- Seals the flat joint round a 95 mm air cylinder at 6 bar, and leaves room for two air passages that cross the joint.
- It lies in a recess 0.75 mm deep, from 92 to 100.3 mm in diameter, widened to 13 mm circles round the passages at x ±15, y −53 from the centre.
- The face that closes the recess has a bore whose edge is 96.7 mm across.
- Round each passage, in the same recess, lies an O-ring of 5 × 1 mm that has to be kept in place.
- Screws pull the joint metal to metal.
- Oily air, 5 to 90 °C.
- 800 a year.

Metal closes on metal, so the recess alone sets the squeeze. Nitrile sheet 1 mm thick, pressed to 0.75, is squeezed by a quarter, and nitrile stands the oil and the heat.

The ring runs from 95 to 100 mm. Its outside nearly touches the recess wall, which backs it against the air. Inside there is free room: the ring's section is 2.5 mm² in a recess of 0.75 × 4.15 = 3.1 mm², so the rubber can spread. The closing face grips it on (100 − 96.7) / 2 = 1.65 mm.

Two 11 mm eyes with 7 mm holes hold the O-rings, which are 7 mm across. Fillets of 2 mm join eyes and ring. A steel-rule die cuts it all in one stroke and costs little for 800 pieces.

CAD program (build123d, mm):

```python
"""Gasket."""

from build123d import *

GASKET_T, GASKET_BORE, GASKET_D, GASKET_EYE_D, GASKET_HOLE_D, GASKET_FILLET = 1, 95, 100, 11, 7, 2
PASSAGES = ((-15, -53), (15, -53))


def gasket_outline(bore, d, eye_d):
    """A ring with an eye round each air passage."""
    with BuildSketch(mode=Mode.PRIVATE) as outline:
        Circle(d / 2)
        with Locations(*PASSAGES):
            Circle(eye_d / 2)
        fillet([v for v in outline.vertices() if v.Y < -1 and abs(Vector(v).length - d / 2) < 0.01], GASKET_FILLET)
        Circle(bore / 2, mode=Mode.SUBTRACT)
    return outline.sketch


with BuildPart() as gasket:
    extrude(gasket_outline(GASKET_BORE, GASKET_D, GASKET_EYE_D), amount=GASKET_T, dir=(0, 0, 1))
    with Locations(*PASSAGES):
        Hole(GASKET_HOLE_D / 2)

result = gasket.part
```
